The skids of a spraying drone are tubes with a rubber sleeve near each end, on which the machine stands. The tube's ends need closing off against knocks. Datum: the sleeve's outer end, measured outward along the tube.

- Tube: 12 mm outside, 1.5 mm wall, ends at 18.
- Sleeve: 22 mm outside, ends at 0. It touches the ground; this part must not, on level ground.
- It should keep the sleeve from creeping off the tube.
- Rinse water inside the tube must be able to run out.
- It takes knocks from stones and truck beds, and daily contact with crop chemicals.
- 400 a year.

Knocks at the tube's end call for metal, and the shape is round throughout, so the cap is turned from 6061-T6, anodised red and glued on the tube.

A 12.1 mm socket takes the tube's last 18 mm. The first 12 mm are 21 mm across and butt against the sleeve, which can't creep off. That is 1 mm less than the sleeve, so the cap stays 0.5 mm off level ground and the rubber carries the load.

Beyond this the cap steps down to a 14 mm nose, 11 mm long. The nose covers the tube's end and goes 5 mm past it, so a stone meets the cap and not the thin tube. A 9 mm hole goes on through the nose's last 5 mm, as wide as the tube's own bore, and leaves no lip to hold water back.

The model, in CadQuery:

```python
"""Skid cap."""

import cadquery as cq

LEAD_IN = 0.5
SOCKET_PLAY = 0.1
GEAR_D = 12
SKID_WALL = 1.5
CAP_D, CAP_L, CAP_NOSE_D, CAP_NOSE_L, CAP_BORE_L = 21, 12, 14, 11, 18

socket, hole, end = (GEAR_D + SOCKET_PLAY) / 2, GEAR_D / 2 - SKID_WALL, CAP_L + CAP_NOSE_L

cap = (
    cq.Workplane("XZ")
    .polyline([
        (socket, 0.3),
        (socket + 0.3, 0),
        (CAP_D / 2 - LEAD_IN, 0),
        (CAP_D / 2, LEAD_IN),
        (CAP_D / 2, CAP_L - 2),
        (CAP_D / 2 - 2, CAP_L),
        (CAP_NOSE_D / 2, CAP_L),
        (CAP_NOSE_D / 2, end - LEAD_IN),
        (CAP_NOSE_D / 2 - LEAD_IN, end),
        (hole, end),
        (hole, CAP_BORE_L),
        (socket, CAP_BORE_L),
    ])
    .close()
    .revolve(360, (0, 0, 0), (0, 1, 0))
)

result = cap
```
